A tool carousel needs the hub between its gear motor and its disc. The shaft is upright. Heights count from the top of the gear housing.

Two ball bearings, 40 x 80 x 18 mm, are stacked directly under that face, from 0 to 36 mm down. A 3 mm plate with a 72 mm hole lies on the housing and holds their outer rings. Below them is a 72 mm bore with its floor 44 mm down. The gear motor's 16 mm shaft ends 12 mm down and has a 5 mm wide key from 15 to 40 mm down.

The disc's underside lies 10 mm up. The disc is 8 mm thick, with a 30 mm centre hole and four M6 screws on a 58 mm circle.

Disc and eight tools weigh about 46 kg. With four neighbouring pockets full and the rest empty, they tilt the hub with about 36 N m. Peak torque is 60 N m. One per machine, 40 a year.

At 60 N m the key pushes with 60/0.008 = 7500 N. On 25 mm of length and about 2 mm of height that is 150 MPa, which C45 takes and soft aluminium would not for long. So the hub is turned from C45 bar, broached, tapped and blackened.

The journal is 40.01 mm, a light press in both bearings. They are pushed up against a 50 mm shoulder and kept there by a circlip in a 37.5 mm groove. The tilting moment over their 18 mm spacing loads each with about 2 kN, modest for this size. The journal ends 43 mm down, 1 mm off the floor.

Above, a flange 70 mm across turns inside the 72 mm hole of the holding plate, which leaves dust only a 1 mm gap. It is 8 mm thick, tapped M6 right through, and its face lies at 10 mm. A 29.8 mm spigot, 6 high, centres the disc and stays below its top.

The model, in CadQuery:

```python
"""Carousel hub."""

import math
import cadquery as cq

KEY_PLAY = 0.3
LEAD_IN = 0.8
TIGHT = 0.01  # k5 journal
KEYS = {16: (5, 2), 22: (6, 2.5), 25: (8, 3), 35: (10, 3)}  # DIN 6885: width, and height over the shaft


def polar(radius, angle):
    return radius * math.cos(math.radians(angle)), radius * math.sin(math.radians(angle))


def circle(pcd, count, start=0):
    return [polar(pcd / 2, start + 360 * k / count) for k in range(count)]


TOOL_Z = 1870
GRIP_FOOT = 39
DISC_T = 8
DISC_SCREWS = circle(58, 4, 45)
DISC_PILOT = 30
DISC_Z = TOOL_Z - GRIP_FOOT - DISC_T
GEAR_CASE_TOP = DISC_Z - 10
HUB_BEARING = (40, 80, 18)
HUB_FLANGE = (70, 8)
INDEXER_SHAFT = 16


def keyed(d, z0, z1, play=0):
    """A shaft's key, or a hub's keyway, toward +x."""
    wide, high = KEYS[d]
    return cq.Workplane("XY", origin=(0, 0, min(z0, z1))).box(
        d / 2 + high + play, wide, abs(z1 - z0), centered=(False, True, False)
    )


journal, stack, face = HUB_BEARING[0] + TIGHT, -2 * HUB_BEARING[2], DISC_Z - GEAR_CASE_TOP
under = face - HUB_FLANGE[1]
steps = [(journal, stack - 7, 0), (journal + 10, 0, under), (HUB_FLANGE[0], under, face), (DISC_PILOT - 0.2, face, face + 6)]
section = [(INDEXER_SHAFT, stack - 7), *[(d, z) for d, *ends in steps for z in ends], (INDEXER_SHAFT, face + 6)]

hub = (
    cq.Workplane("XZ")
    .polyline([(d / 2, z) for d, z in section])
    .close()
    .revolve(360, (0, 0), (0, 1))
)
hub = hub.faces("<Z").edges().chamfer(LEAD_IN)
hub = hub.faces(">Z").edges(cq.selectors.RadiusNthSelector(-1)).chamfer(LEAD_IN)

# DIN 471 groove
groove = (
    cq.Workplane("XY", origin=(0, 0, stack - 1.85))
    .circle(journal / 2 + 1)
    .circle(37.5 / 2)
    .extrude(1.85)
)
screws = (
    cq.Workplane("XY", origin=(0, 0, under))
    .pushPoints(DISC_SCREWS)
    .circle(6 / 2)
    .extrude(HUB_FLANGE[1])
)
hub = hub.cut(groove).cut(keyed(INDEXER_SHAFT, stack - 7, face + 6, KEY_PLAY)).cut(screws)

result = hub
```
